The motor block of a rotary table has a 4.5 mm hole in its side, through which a key reaches the motor coupling. Close it in use, and give the customer a free terminal for a machine bonding lead: an M3 x 4 screw with two 0.5 mm washers.

Positions are along the motor from the table's axis, then up from the bench. The hole is at 71.5, 30. Two M3 threads are at 65, 44 and 76, 44. The block's flat side ends at 82.5. Beyond it the motor's side lies 0.6 mm further in, and a cable tie round the motor begins at 109, its head a little nearer at the top corner. The turning plate passes at height 60.2.

There is no load beyond a tug on the lead. Yearly quantity: 300.

A flat plate, 50 x 30.5 mm, does both jobs. It runs from 57 to 107 mm along the block and motor and from 20 to 50.5 mm up, so it covers the key hole and stops short of the cable tie's strap.

The terminal sits at 95, 45, past the end of the block, where the motor's side lies 0.6 mm behind the thread. The screw's 4 mm are used up exactly by two washers and 3 mm of plate, so its tip ends flush and cannot touch the motor.

Steel S235 at 3 mm gives the M3 thread six turns. The lead's lug takes up some of them: one 0.8 mm thick leaves 2.2 mm of screw in the plate, or four turns, still enough for a lead that is connected again and again. The outline and two 3.4 mm holes are laser-cut; the terminal's hole is drilled and tapped in a jig. The earth path runs from the plate through its two fixing screws into the block, where anodised threads would insulate it. The two M3 threads, at 65, 44 and 76, 44, must therefore be bare metal: the block's designer is asked to have them tapped after anodising, and any that arrive anodised are chased with a tap before the plate goes on. The plate is blackened, not painted: that layer is only about 0.001 mm thick, and tightened screws press through it. With the plate on, the earth path through the two fixing screws must still be measured.

The model, in CadQuery:

```python
"""Coupling cover, laid flat: x (Y in the names) runs along the motor from the table's axis, y (Z in the names) up from the bench, and z out from the block."""

import cadquery as cq

M3_D = 3
M3_CLEAR = 3.4
SHEET_T = 3
SHEET_R = 3
COVER_Y = (57, 107)
COVER_Z = (20, 50.5)
COVER_SCREWS = [(65, 44), (76, 44)]  # they carry the earth too: the block's threads must be bare metal, and this plate isn't painted
EARTH_AT = (95, 45)  # a free terminal: the machine's bonding lead goes between its two washers

cover = (
    cq.Workplane("XY")
    .box(COVER_Y[1] - COVER_Y[0], COVER_Z[1] - COVER_Z[0], SHEET_T, centered=False)
    .edges("|Z")
    .fillet(SHEET_R)
    .translate((COVER_Y[0], COVER_Z[0], 0))
)
cover = cover.cut(cq.Workplane("XY").pushPoints(COVER_SCREWS).circle(M3_CLEAR / 2).extrude(SHEET_T))
cover = cover.cut(cq.Workplane("XY").pushPoints([EARTH_AT]).circle(M3_D / 2).extrude(SHEET_T))

result = cover
```
